- An upright plate that straddles a concrete sleeper and holds one guide roller beside each flank.
- Datum: middle of the underside of the floor behind it; heights up from there.
- Rollers: 32 in diameter, 79 long. Their lower ends are at ±121 sideways and 72 below the datum. They lean 7° inward going up, like the sleeper's flanks. Their axes stand 19 in front of the plate's front face.
- Each turns between two ears, 24 wide, which are fixed to this plate: 15 thick below the roller, 10 thick above.
- Behind: the floor, 10 thick, and two cheeks at ±62.5 to ±74.5, 54 high.
- Load: half a 360 kg sleeper, 1.8 kN, sideways on one roller.
- Free passage for the sleeper is needed below the floor.
- 72 a year.

The sleeper has to pass under the floor and between the rollers, so the plate is an upside-down U. The notch is about 200 wide at the top and 222 at the foot, as its sides follow the 7° flanks.

Each leg is 24 wide at the foot, the same as the ears, and widens to about 33 at the top. It ends level with the lower ear, so the roller stands proud and touches first. The lower ear takes half of 1.8 kN about 80 mm below the notch's top. In a section of 33 x 12 that gives about 33 MPa of bending. The roller's axis is 25 mm in front of the plate's middle, so the same force also twists the leg with 22 N m, about 18 MPa of shear. Together that is about 45 MPa, fine for S355; even the whole 1.8 kN on the lower ear would only double it.

Above the notch a band 54 high covers the ends of floor and cheeks for their welds. Five 12 mm holes lie in this band. The plate is cut by laser in one go, the leaning legs included.

The part in build123d (millimetres):

```python
"""Rest end. Its notch lies behind the rollers, 200 wide at the top.

Y is up, and the brief's datum, the floor's underside, lies at y = 208; the front face is z = 0."""

import math
from build123d import *

T12 = 12
T15 = 15
END_PLAY = 0.5
BLADE_LEAN = 7
REST_LOW = 208
ROLLER_X = 121
ROLLER_Z = 136
ROLLER_EAR = 12


def sin(degrees):
    return math.sin(math.radians(degrees))


def cos(degrees):
    return math.cos(math.radians(degrees))


def turned(point, degrees, about=(0, 0)):
    x, y = point[0] - about[0], point[1] - about[1]
    return about[0] + x * cos(degrees) - y * sin(degrees), about[1] + x * sin(degrees) + y * cos(degrees)


def outline(*corners):
    """A polygon through corners (x, y) or (x, y, radius)."""
    with BuildSketch() as sketch:
        Polygon(*[c[:2] for c in corners], align=None)
        for x, y, radius in (c for c in corners if len(c) == 3):
            fillet(sketch.vertices().sort_by_distance((x, y, 0))[0], radius)
    return sketch.sketch


def symmetric(*half):
    """The outline of which these corners are the half at +x."""
    return outline(*half, *[(-c[0], *c[1:]) for c in reversed(half) if c[0]])


def holes(diameter, places):
    with BuildSketch() as sketch:
        with Locations(*places):
            Circle(diameter / 2)
    return sketch.sketch


CUT = Mode.SUBTRACT


def plate(shape, thickness, *cutouts):
    """A flat plate from z = 0 up, less its holes and windows."""
    with BuildPart() as part:
        with BuildSketch():
            add(shape)
            for cutout in cutouts:
                add(cutout, mode=CUT)
        extrude(amount=thickness)
    return part.part


on_leg = lambda side, up: turned((ROLLER_X + side * ROLLER_EAR, ROLLER_Z + up), BLADE_LEAN, (ROLLER_X, ROLLER_Z))
foot = [on_leg(s, -END_PLAY - T15) for s in (1, -1)]
shape = symmetric((132, 262, 8), *foot, (on_leg(-1, REST_LOW - ROLLER_Z)[0], REST_LOW, 8))

result = plate(shape, T12, holes(12, [(0, 244), (-48, 226), (48, 226), (-110, 244), (110, 244)]))
```
